The driver of a warehouse truck sits above its motors, with his feet in a well on the left. This part is his foot floor and seat deck, and must carry 120 kg. From the truck's middle, rear face and floor: four ledges have M8 threads at x −400 and −200 (y 31 and 804, tops at 630) and at x 210 and 410 (y 36 and 804, tops at 1,010). The drive motor, radius 96, stands at (0, 350) and its encoder ends at 926; a steering motor stands at (198, 350). Mechanics must reach both from above. The sheet is lowered between a dash plate at x −543 and the body's right side at x 595, and a skirt behind the deck reaches to y 9.5. A bulkhead lies at y 830, and post liners cross the rear corners from (547, 31) to (595, 205) and from (−502, 9) to (−595, 132). Foot controls with 22 mm stems sit at (−470, 215), (−310, 85) and (−430, 520), and cable bundles of up to 60 mm rise at (−340, 744) and (−230, 744). Build rate: 60 a year.

One folded sheet replaces a floor, a wall and a deck, and saves the seams between them. It is S235, 4.76 thick, laser-cut and bent twice to an inside radius of 6, which a press brake does without special tools.

The foot floor's top lies at 635 and the deck's at 1,015, each on its ledges. The wall between them stands at x −125, which leaves 24 mm to the drive motor and gives the feet 415 of width. The deck clears the encoder by 84.

A hatch of 510 × 490 opens over both motors' upper ends. Four M6 threads round it hold a cover plate, so the seat can come off with that plate. The rear corners are trimmed to pass the post liners, and the front edge stops 2 short of the bulkhead.

Eight 9 mm holes fix the sheet to its ledges. Three 22.3 mm holes take the foot controls, and two of 64 take the cables with their grommets.

CAD program (CadQuery, mm):

```python
"""Cab liner. Foot floor, well wall and seat deck in one sheet, with the hatch to the motor bay under the seat."""

import cadquery as cq

SIDES = (1, -1)
T5 = 4.76
CLEAR = {3: 3.2, 5: 5.5, 6: 6.6, 8: 9, 10: 11, 12: 13.5, 14: 15.5, 16: 17.5, 20: 22}
PANEL_HOLE = 22.3  # IEC 60947-5-1 mounting hole
BULKHEAD_Y = 830
GAUGE = 26
WAY_D = 64
FOOT_Z, DECK_Z, WELL_X, LINER_Y = 635, 1015, -125, 10.5
LEDGE_PITCH = 200
LEDGES = [(-300, T5, 1), (310, 2 * T5, 1), (-300, BULKHEAD_Y, -1), (310, BULKHEAD_Y, -1)]
LINER_SCREWS = [(x + s * LEDGE_PITCH / 2, y + way * GAUGE) for x, y, way in LEDGES for s in SIDES]
SEAT_Y = 70
SEAT_W = 500
FOOT_BUTTONS, PEDAL_AT = [(-470, 215), (-310, 85)], (-430, 520)
FLOOR_WAYS = [(-340, 744), (-230, 744)]  # for the cable bundles
HATCH_AT = (165, SEAT_Y + SEAT_W / 2)
HATCH = (510, 490)
HATCH_SCREWS = [(x, HATCH_AT[1] + s * (HATCH[1] / 2 + 12)) for x in (-70, 400) for s in SIDES]


def bend(x, z):
    """The edge along y through (x, z)."""
    return cq.selectors.NearestToPointSelector((x, (LINER_Y + end) / 2, z))


def drilled(d, places):
    return cq.Workplane("XY").pushPoints(places).circle(d / 2).extrude(DECK_Z + 1)


end = BULKHEAD_Y - 2
liner = (
    cq.Workplane("XZ", origin=(0, LINER_Y, 0))
    .polyline([
        (590, DECK_Z), (WELL_X, DECK_Z), (WELL_X, FOOT_Z), (-540, FOOT_Z),
        (-540, FOOT_Z - T5), (WELL_X + T5, FOOT_Z - T5), (WELL_X + T5, DECK_Z - T5), (590, DECK_Z - T5),
    ])
    .close()
    .extrude(LINER_Y - end)
)
liner = liner.edges(bend(WELL_X, FOOT_Z) + bend(WELL_X + T5, DECK_Z - T5)).fillet(6)
liner = liner.edges(bend(WELL_X, DECK_Z) + bend(WELL_X + T5, FOOT_Z - T5)).fillet(6 + T5)

corners = (
    cq.Workplane("XY")
    .polyline([(465, 0), (530, 35), (590, 250), (600, 250), (600, 0)]).close()
    .polyline([(-480, 0), (-550, 90), (-550, 0)]).close()
    .extrude(DECK_Z + 1)
)
hatch = cq.Workplane("XY").center(*HATCH_AT).rect(*HATCH).extrude(DECK_Z + 1).edges("|Z").fillet(20)

result = (
    liner.cut(corners)
    .cut(hatch)
    .cut(drilled(CLEAR[8], LINER_SCREWS))
    .cut(drilled(6, HATCH_SCREWS))
    .cut(drilled(PANEL_HOLE, FOOT_BUTTONS + [PEDAL_AT]))
    .cut(drilled(WAY_D, FLOOR_WAYS))
)
```
